At every corner of a field robot's frame, a wheel leg is welded under a plate, which is bolted to the undersides of two rails. Sizes are from the robot's centreline and from the axle.

- Lengthwise rail: 20 mm wide, centre 76 mm out.
- Crosswise rail: 20 mm wide, centre 10 mm behind the axle at the rear corners and 25 mm ahead of it at the front ones. The lengthwise rail butts against its inner side.
- Both rails have slots for M5 nuts along their undersides.
- The leg is a channel, 48 to 92 mm out and 25 mm to either side of the axle.
- Worst moment from the wheel: 12 N m, tipping the leg in or out.
- Preferably one shape for all four corners.
- Wet soil and spray reach it. Eight a year.

One outline serves four corners, because the plate is turned over for the left side. It measures 67 × 60 mm and has four 5.5 mm holes: two in line with the lengthwise rail, 10 mm before and behind the axle, and two at 102 mm out, one for each position of the crosswise rail. Three are used at any corner, always with screws in both rails, so the plate also ties the frame's joint.

It is 5 mm 5052, which welds well. If the whole 12 N m bent it across the line of two holes, the stress would be 12,000 / (49 × 25 / 6) = 59 MPa. A 3 mm sheet would see 163 MPa, too much next to a weld.

The plate stands 5 mm beyond the leg's inner edge and 18 mm beyond its outer face, which leaves room for fillet welds. It is cut by laser, and coated after welding.

CAD program (build123d, mm):

```python
"""Leg plate. Ties a long rail to a cross rail; one plate suits all four corners, turned over on the left."""

from build123d import *

SIDES = (-1, 1)
M5_CLEAR = 5.5
HEAVY, CORNER_R = 5, 3  # aluminium plate; radius at the free corners of all sheet
WHEELBASE = 350
LEG_W = 50
RAIL = 20
CROSS_YS = (-185, 200)
LONG_X = 76
LEG_BOLT_Y, LEG_BOLT_X, LEG_PLATE_XS = -CROSS_YS[0] - WHEELBASE / 2, 102, (43, 110)
CUT = Mode.SUBTRACT

cross = [y - e * WHEELBASE / 2 for y, e in zip(CROSS_YS, SIDES)]
with BuildPart() as plate:
    with BuildSketch():
        with Locations((LEG_PLATE_XS[0], -LEG_W / 2)):
            RectangleRounded(LEG_PLATE_XS[1] - LEG_PLATE_XS[0], (LEG_W + RAIL) / 2 + cross[1], CORNER_R, align=Align.MIN)
        with Locations(*[(LONG_X, s * LEG_BOLT_Y) for s in SIDES], *[(LEG_BOLT_X, y) for y in cross]):
            Circle(M5_CLEAR / 2, mode=CUT)
    extrude(amount=HEAVY / 2, both=True)

result = plate.part
```
